In each leg of a six-legged indoor robot this piece joins the thigh to the knee; twelve are needed a year. Seen from the knee axis, a servo's disc horn bears on it 26 mm to one side, with a 7.8 mm pilot and four M2 threads on a 16 mm circle, and a flanged bearing of 8 mm outside diameter sits on the same axis 26 to 28 mm to the other side; either side may have the horn. The thigh's flat end meets it 30 mm from the axis, with four M2 bolts on a 16 mm circle, and the knee unit sweeps a radius of 25 mm in between. At full bend the lower leg's straight edge runs 13 mm from the axis, at 50° to the line from there to the thigh. The servo stalls at 2.0 N·m.

The knee has to be held on both sides and bolted at the back, which makes a C: two cheeks 52 mm apart inside and a web whose back lies 30 mm from the axis. I bend it from 2 mm aluminium 5052.

All of the servo's torque enters through the horn's cheek and twists the web. On its 25 × 2 mm section 2.0 N·m gives 3 × 2,000/(25 × 2²) = 60 MPa of shear, about half of what the alloy bears before it yields.

Bolt heads on the web leave 1.4 mm to the knee unit's sweep. At full bend the lower leg clears a 25 mm wide web by 28 × sin 50° − 12.5 × cos 50° − 13 = 0.4 mm.

Both cheeks have the same 8.02 mm reamed bore, with a 0.3 mm lead-in outside. It takes the bearing as a slip fit or clears the horn's pilot, so the bracket fits either way round. Their ends are rounded about the pivot.

The model, in build123d:

```python
"""Short bracket."""

import math
from build123d import *

SHEET, BEND_R = 2, 2
GROUP_BORE, GROUP_CIRCLE = 8, 16
M2_CLEAR = 2.2
M3_CLEAR = 3.4
FORK_INSIDE, FORK_WIDE = 52, 25
SHORT_FORK = 30
CHEEK_IN = FORK_INSIDE / 2
CHEEK_OUT = CHEEK_IN + SHEET
BEARING_SEAT, SEAT_LEAD_IN = 8.02, 0.3  # reamed 8 F7, a slip fit; the flange and the pivot screw keep the bearing in


def group_holes(turn=0):
    """The four screw holes round a bore."""
    return [(GROUP_CIRCLE / 2 * math.cos(math.radians(turn + 90 * k)), GROUP_CIRCLE / 2 * math.sin(math.radians(turn + 90 * k))) for k in range(4)]


def bend_section(centre, toward):
    """The section of a square bend about its centre; toward gives the quarter in which it lies."""
    with BuildSketch(mode=Mode.PRIVATE) as section:
        with Locations(centre):
            Circle(BEND_R + SHEET)
            Circle(BEND_R, mode=Mode.SUBTRACT)
            Rectangle(BEND_R + SHEET, BEND_R + SHEET, align=tuple(Align.MIN if t > 0 else Align.MAX for t in toward), mode=Mode.INTERSECT)
    return section.sketch


def drilled_tab(length, bore=GROUP_BORE, side_holes=()):
    """A round-ended strip from a hole group at the origin to length along x."""
    with BuildSketch(mode=Mode.PRIVATE) as tab:
        Rectangle(length, FORK_WIDE, align=(Align.MIN, Align.CENTER))
        Circle(FORK_WIDE / 2)
        with Locations((length, 0)):
            Rectangle(FORK_WIDE, FORK_WIDE, align=(Align.MIN, Align.CENTER), mode=Mode.SUBTRACT)
        Circle(bore / 2, mode=Mode.SUBTRACT)
        with Locations(*group_holes()):
            Circle(M2_CLEAR / 2, mode=Mode.SUBTRACT)
        for x in side_holes:
            with Locations((x, 0)):
                Circle(M3_CLEAR / 2, mode=Mode.SUBTRACT)
    return tab.sketch


reach = SHORT_FORK
side_holes = ()

bend_x, bend_y = reach - SHEET - BEND_R, CHEEK_IN - BEND_R
with BuildPart() as bracket:
    with BuildSketch(Plane.XZ.offset(CHEEK_IN), Plane.XZ.offset(-CHEEK_OUT)):
        add(drilled_tab(bend_x, BEARING_SEAT, side_holes))
    extrude(amount=SHEET)
    with BuildSketch():
        for side in (-1, 1):
            add(bend_section((bend_x, side * bend_y), (1, side)))
    extrude(amount=FORK_WIDE / 2, both=True)
    with BuildSketch(Plane.YZ.offset(reach - SHEET)):
        Rectangle(2 * bend_y, FORK_WIDE)
        Circle(GROUP_BORE / 2, mode=Mode.SUBTRACT)
        with Locations(*group_holes()):
            Circle(M2_CLEAR / 2, mode=Mode.SUBTRACT)
    extrude(amount=SHEET)
    # the bearing goes into either cheek, from outside
    seats = bracket.edges().filter_by(GeomType.CIRCLE).filter_by(lambda edge: abs(edge.radius - BEARING_SEAT / 2) < 0.001).sort_by(Axis.Y)
    chamfer([seats[0], seats[-1]], SEAT_LEAD_IN)

result = bracket.part
```
